An idler gear in a robot's wrist needs something to turn on. The gear has 54 teeth of module 1 and is 7 mm wide, and it runs from 1 to 8 mm above the floor of an aluminium gear room. Its ball bearing, 8 × 16 × 5, lies from 2 to 7 mm above that floor. The inner ring's shoulder is 10.6 mm across, and the gear has a 14 mm hole below the bearing.

The floor has an 8 mm H7 bore, 7.5 mm deep. A lid closes the room 17 mm above the floor.

Both neighbouring gears push the same way, with about 220 N together at peak torque. The idler turns at up to 1,430 rpm in grease. The bearing must stay put in both directions, yet come off for service. Quantity: 1,500 a year.

The pin is a short cantilever. The 220 N act in the bearing's middle, 4.5 mm above the floor, which makes 1 N m. On 8 mm that is about 20 MPa, little for 42CrMo4. The bore in the aluminium sees some 30 MPa over the 7 mm that the pin goes in, so that length is enough.

The lower end is 8.03 mm across and is pressed in. A collar 2 mm thick stops it on the floor and holds the bearing at its height. The collar is 10.4 mm across, so it touches only the inner ring and clears the gear's 14 mm hole.

Above it the journal is 7.99 mm, and the bearing slides on by hand. A groove of 7.6 × 0.9 mm, which starts 9 mm above the floor, takes a standard circlip. The pin ends 11.5 mm above the floor, 5.5 mm below the lid.

Right above the bearing, the circlip would rub. Its lugs reach about 7 mm from the axis, 1.7 mm past the inner ring, and would lie with no gap on the part of the bearing that turns. So a spacer ring of 8 × 10.5 × 2 mm goes between bearing and circlip, and touches only the inner ring.

All of it is turned from bar, with both fits held to js6.

CAD program (CadQuery, mm):

```python
"""Idler pin."""

import cadquery as cq

IDLER_PIN = [(0, -7), (4.015, -7), (4.015, 0), (5.2, 0), (5.2, 2), (3.995, 2), (3.995, 11.5), (0, 11.5)]
CLIP_GROOVE = (7.6, 9, 0.9)  # DIN 471 for 8: diameter, from, width. A 2 mm spacer ring lies between bearing and circlip


d, start, width = CLIP_GROOVE
groove = cq.Workplane("XY").workplane(offset=start).circle(5).circle(d / 2).extrude(width)

pin = (
    cq.Workplane("XZ")
    .polyline(IDLER_PIN)
    .close()
    .revolve(360, (0, 0), (0, 1))
    .faces("<Z")
    .edges()
    .chamfer(0.5)
    .faces(">Z")
    .edges()
    .chamfer(0.4)
    .cut(groove)
)

result = pin
```
